A bench imaging cabinet needs a floor that ties its walls together and carries everything inside; 300 are wanted a year. Measure x back from the cabinet's front face, y left from the middle and z up from the floor's underside. The front and rear panels' inner faces are at x = 1.2 and 388.8, and the side covers' at y = ±231, each cover held by M3 screws at x = 63.5, 189 and 314.5, z = 5.5. The panels' own side flanges lie against the covers up to x = 14 and from x = 376. Foam tape on the floor shuts its two left corners against light. Feet with M5 screws stand at x = 45 and 345, y = ±190, and take up to 110 N each. A door track lies on top, held by M4 screws from below at (21.5, -136), (21.5, 144), (21.5, 171), (58, 207.5), (85, 207.5) and (365, 207.5). Brackets and a partition stand on it for good. The electronics bay, y = -161 to -231, draws its air from below and needs 1,300 mm² of inlet. Buffer may drip inside.

The floor has to join four walls and offer threads on two sides, so I make it a shallow tray: one 1.21 mm sheet of DC01 with four flanges turned up 14 mm. Laser and press brake suit 300 a year, and powder coat protects it from drips after the cabinet is welded.

The front and rear flanges meet the panels face to face for spot welds. The side flanges stand against the covers and carry three pressed M3 nuts each, because 1.21 mm is too thin to tap. Pressed M5 nuts take the feet.

The M3 nuts' holes start 3.4 mm above the underside and the bend ends at 2.4 mm. That leaves 1.0 mm, less than the sheet's thickness, so holes lasered to size would be pulled out of round on the press brake and grip the nuts badly. So the flat pattern has 3 mm pilots in their place, 1.6 mm clear of the bend, and they are drilled out to 4.2 mm after bending, which also takes away any slight pull. That costs six holes to drill on each floor. The model shows the finished floor, with the holes at 4.2 mm.

The side flanges run only from x = 15 to 375, which leaves the corners open, so no bend runs into another. Six 4.5 mm holes clear the track's screws.

Twelve slots of 36 x 4 mm under the bay open about 1,690 mm², more than the air needs, and the strips between them stay 8 mm wide.

The model, in CadQuery:

```python
"""Base. Here z = 0 is the bench, 12 mm below the floor's underside."""

import cadquery as cq

DEPTH, WIDTH, FOOT_H = 390, 465, 12
T, COVER_T = 1.21, 1.52  # sheet of chassis and of covers; every bend has one thickness inside
FLANGE, EDGE, SCREW_PITCH = 14, 5.5, 125.5  # the covers' screws stand EDGE from the rim
SIDE = WIDTH / 2 - COVER_T
SPAN = 228
CLEAR = {3: 3.4, 4: 4.5, 5: 5.5}
VENT_L, VENT_W, VENT_PITCH, VENTS = 36, 4, 12, 12
DOOR_X = 12
DOOR_Y = 217
TRACK_L, TRACK_REACH, TRACK_LAND = 320, 53, 9.5  # a straight; each leg of a corner; the screws, from the groove
PANEL_Y = -198

COLUMNS = [63.5 + n * SCREW_PITCH for n in range(3)]
RIM_NUTS = [(x, FOOT_H + EDGE) for x in COLUMNS]
FEET = [(x, y) for x in (45, DEPTH - 45) for y in (-190, 190)]
BAY_VENTS = (170, PANEL_Y, FOOT_H)
TRACK_HOLES = [TRACK_REACH - 7, TRACK_REACH + 20, TRACK_REACH + TRACK_L - 20]  # along each leg, from the corner
LOWER_TRACK_SCREWS = [(DOOR_X + TRACK_LAND, DOOR_Y - a) for a in TRACK_HOLES] + [
    (DOOR_X + a, DOOR_Y - TRACK_LAND) for a in TRACK_HOLES
]
PRESSED = {"Clinch nut M3": 4.2, "Clinch nut M5": 6.4}  # the hole that each is pressed into


def fold(plane, half, length):
    """Sheet bent to a U between outside faces, its length centred on the base."""
    return (
        cq.Workplane(plane, origin=(DEPTH / 2, 0, FOOT_H))
        .moveTo(-half, FLANGE)
        .lineTo(-half, 2 * T)
        .tangentArcPoint((-half + 2 * T, 0), relative=False)
        .lineTo(half - 2 * T, 0)
        .tangentArcPoint((half, 2 * T), relative=False)
        .lineTo(half, FLANGE)
        .lineTo(half - T, FLANGE)
        .lineTo(half - T, 2 * T)
        .tangentArcPoint((half - 2 * T, T), relative=False)
        .lineTo(-half + 2 * T, T)
        .tangentArcPoint((-half + T, 2 * T), relative=False)
        .lineTo(-half + T, FLANGE)
        .close()
        .extrude(length / 2, both=True)
    )


def floor_holes(points, d):
    return cq.Workplane("XY", origin=(0, 0, FOOT_H)).pushPoints(points).circle(d / 2).extrude(T)


vents = (
    cq.Workplane("XY", origin=BAY_VENTS)
    .rarray(VENT_PITCH, 1, VENTS, 1)
    .slot2D(VENT_L, VENT_W, 90)
    .extrude(T)
)
rim_holes = (  # finished size; 3 mm pilots in the flat pattern, drilled out after bending
    cq.Workplane("XZ")
    .pushPoints(RIM_NUTS)
    .circle(PRESSED["Clinch nut M3"] / 2)
    .extrude(WIDTH / 2, both=True)
)

base = (
    fold("XZ", DEPTH / 2 - T, 2 * SPAN)
    .union(fold("YZ", SIDE, DEPTH - 2 * (FLANGE + 1)))
    .cut(vents)
    .cut(floor_holes(LOWER_TRACK_SCREWS, CLEAR[4]))
    .cut(rim_holes)
    .cut(floor_holes(FEET, PRESSED["Clinch nut M5"]))
)

result = base
```
